Between a pool robot's wheel and its rotating brush, this gear passes up to 2.3 N m at 85 rpm in sandy water. Measured outward from the brush core's end face, the core has a 12.25 mm bore crossed by a 2.4 mm web along its whole length; a fixed plain bush of 16 mm bore runs from 12.5 to 29.5 mm, and the wheel's internal ring gear, 68 teeth of module 1.5 at 20° with tooth spaces 0.65 mm wider than standard, from 30 to 38 mm, where the wheel's web closes it. The axes are 34.5 mm apart, 0.3 mm of backlash must remain for sand, and the part is pushed in from outside before the wheel goes on; 50,000 a year.

The centre distance gives the tooth count: 68 − 2 × 34.5 / 1.5 = 22. The teeth are 0.35 mm thicker than standard, which uses the ring's wide spaces and leaves 0.3 mm of backlash.

Acetal runs well in a wet plastic bush and moulds gear, journal and coupling in one. The journal is 15.85 mm, parallel over the bush.

Inboard, a 12 mm tube reaches 16 mm into the core and is slit to straddle the web. At 2.3 N m each half presses with about 240 N on a face some 2.2 × 15 mm, or 7 MPa. The slit lets the part slide in without a fastener.

The wheel's web then shuts it in. A 0.4 mm raised ring takes the end thrust, with 0.7 mm of total play. The gear end is hollow to keep walls near 2.5 mm, so the teeth do not sink.

The model, in CadQuery:

```python
"""Brush pinion. z runs outward along its axis; the brush core's end face is at z = 123."""

from math import acos, cos, degrees, pi, radians, sin, tan
import cadquery as cq

WALL = 2.5
LEAST_DRAFT = 0.6
LEAD_IN = 0.5
BUSH_BORE = 16
BUSH_L = 17
BUSH_T = 1
JOURNAL_D = BUSH_BORE - 0.15  # parallel over the whole bush
MODULE = 1.5
BRUSH_TEETH = 22
BACKLASH = 0.3
GEAR_Y, GEAR_W, TOOTH_SHIFT = 152.8, 7.4, 0.5  # before backlash, the pinion's teeth are so much thicker, the ring's thinner
BRUSH_L = 246
FORK_D, FORK_BORE, FORK_L, FORK_WEB, FORK_PLAY = 12, 7.8, 16, 2.4, 0.25  # the slit tube, and the core's web that it straddles
THRUST = 0.4
DISC_Y = 151.5


def polar(r, angle):
    return r * cos(radians(angle)), r * sin(radians(angle))


def slope(angle):
    return tan(radians(angle))


def turned(profile):
    return cq.Workplane("XZ").polyline(profile).close().revolve(360, (0, 0), (0, 1))


def gear(z, width, teeth, tip, root, thicker):
    """An involute gear with a tooth on +x; tip and root in modules from the pitch circle."""
    pitch = MODULE * teeth / 2
    base, outer, inner = pitch * cos(radians(20)), pitch + tip * MODULE, pitch - root * MODULE

    def involute(r):
        angle = acos(min(base / r, 1))
        return tan(angle) - angle

    def half(r):
        return degrees((pi * MODULE / 2 + thicker) / (2 * pitch) + involute(pitch) - involute(r))

    radii = (inner, (max(inner, base) + pitch) / 2, outer) if inner > base else (inner, pitch - 0.1 * MODULE, outer)
    outline = cq.Workplane("XY", origin=(0, 0, z))
    for k in range(teeth):
        a = 360 * k / teeth
        rising, falling = ([polar(r, a + s * half(r)) for r in radii] for s in (-1, 1))
        outline = outline.lineTo(*rising[0]) if k else outline.moveTo(*rising[0])
        outline = (
            outline.threePointArc(rising[1], rising[2])
            .lineTo(*falling[2])
            .threePointArc(falling[1], falling[0])
        )
    return outline.close().extrude(width)


def pinion(teeth, inboard):
    """Teeth, and the journal that runs in the fixed bush."""
    bush_end = DISC_Y + BUSH_T - BUSH_L
    r = JOURNAL_D / 2
    journal = turned([
        (0, inboard),
        (r - (bush_end - inboard) * slope(LEAST_DRAFT), inboard),
        (r, bush_end),
        (r, GEAR_Y),
        (0, GEAR_Y),
    ])
    journal = journal.faces("<Z").edges().chamfer(0.3)
    return gear(GEAR_Y, GEAR_W, teeth, 1, 1.25, TOOTH_SHIFT - BACKLASH / 2).union(journal)


def brush_gear(end, floor):
    """A pinion at the end of the brush, hollow from the outside down to that floor."""
    top = GEAR_Y + GEAR_W
    return (
        pinion(BRUSH_TEETH, end)
        .union(turned([(0, top), (14, top), (13.4, top + THRUST), (0, top + THRUST)]))
        .cut(turned([(0, floor), (5, floor), (5.3, GEAR_Y + WALL), (11.7, GEAR_Y + WALL), (11.8, top + THRUST), (0, top + THRUST)]))
    )


def fork(tip, crotch, floor, end):
    """A tube, shut from floor to end, and slit from its tip to the crotch to straddle a web."""
    r, inside, half = FORK_D / 2, FORK_BORE / 2, (FORK_WEB + FORK_PLAY) / 2
    slit = [(-half - LEAD_IN, tip), (-half, tip + 1), (-half, crotch), (half, crotch), (half, tip + 1), (half + LEAD_IN, tip)]
    tube = turned([(inside + (floor - tip) * slope(LEAST_DRAFT), tip), (r - LEAD_IN, tip), (r, tip + 1), (r, end), (0, end), (0, floor), (inside, floor)])
    return tube.cut(cq.Workplane("YZ").polyline(slit).close().extrude(r + 1, both=True))


end = BRUSH_L / 2
result = brush_gear(end, end + WALL).union(fork(end - FORK_L, end, end, end + 1))
```
